A robot's connector box is screwed to the back of its base, and this gasket keeps dust, oil mist and splashes out of the joint. Take the middle of the four M6 screws as datum; they sit at ±62 mm both ways. The base's flat face is at least 148 mm wide there and runs from 102 mm below the datum to 85 mm above. Cables pass through a window centred 21 mm below the datum, 96 × 80 mm in the base and 101 × 85 mm in the box. The faces are to be clamped 1.6 mm apart. We need 300 a year, for indoor use at 5 to 40 °C.

The joint is flat, still and exposed to oil, so a flat sheet of NBR suits it. It is 2 mm thick and is squeezed to 1.6 mm, a fifth of its thickness.

Solid rubber gives way only by bulging at its edges. With a window only just larger than the openings, the land above it would be 50 mm wide, and a fifth would take well over 100 kN. Four M6 screws at 7 N m, the limit for the aluminium box under their heads, give about 23 kN, so the faces would not close to 1.6 mm. The window is therefore 132 mm square, which leaves a frame 6 mm wide, with an 18 mm square lug round each screw, in NBR of 50 Shore A. Its 3480 mm² of rubber need about 2.5 MPa, or 9 kN, so the screws alone would squeeze it too far. A plain steel M6 washer, 12 mm across and 1.6 mm thick, lies round each screw, in a 12 mm hole in its lug, and stops the faces 1.6 mm apart. The four washers are asked of the box's designer, to be listed with its screws.

A 144 mm square stays on the base's face all round and encloses the screws, with 4 mm of rubber outside each 12 mm hole. Frame and lugs stay at least 2.5 mm clear of both openings, so no rubber edge hangs into the cable way.

Laser cutting suits 300 a year: it needs no cutting die, and window and holes come out in one pass.

CAD program (CadQuery, mm):

```python
"""Box gasket."""

import cadquery as cq


def corners(u, v):
    return [(u, v), (-u, v), (-u, -v), (u, -v)]


GASKET, FRAME_W, LUG = 144, 6, 18  # outside, width of the frame, and the square lug round each screw
GASKET_T = 2
WASHER_D = 12  # a steel washer 1.6 thick lies in each lug and stops the squeeze
BOX_SCREWS = 62

screws = cq.Workplane("XY").pushPoints(corners(BOX_SCREWS, BOX_SCREWS))

window = (
    cq.Workplane("XY")
    .rect(GASKET - 2 * FRAME_W, GASKET - 2 * FRAME_W)
    .extrude(GASKET_T)
    .cut(screws.rect(LUG, LUG).extrude(GASKET_T))
)
gasket = (
    cq.Workplane("XY")
    .rect(GASKET, GASKET)
    .extrude(GASKET_T)
    .edges("|Z")
    .fillet(8)
    .cut(window)
    .cut(screws.circle(WASHER_D / 2).extrude(GASKET_T))
)

result = gasket
```
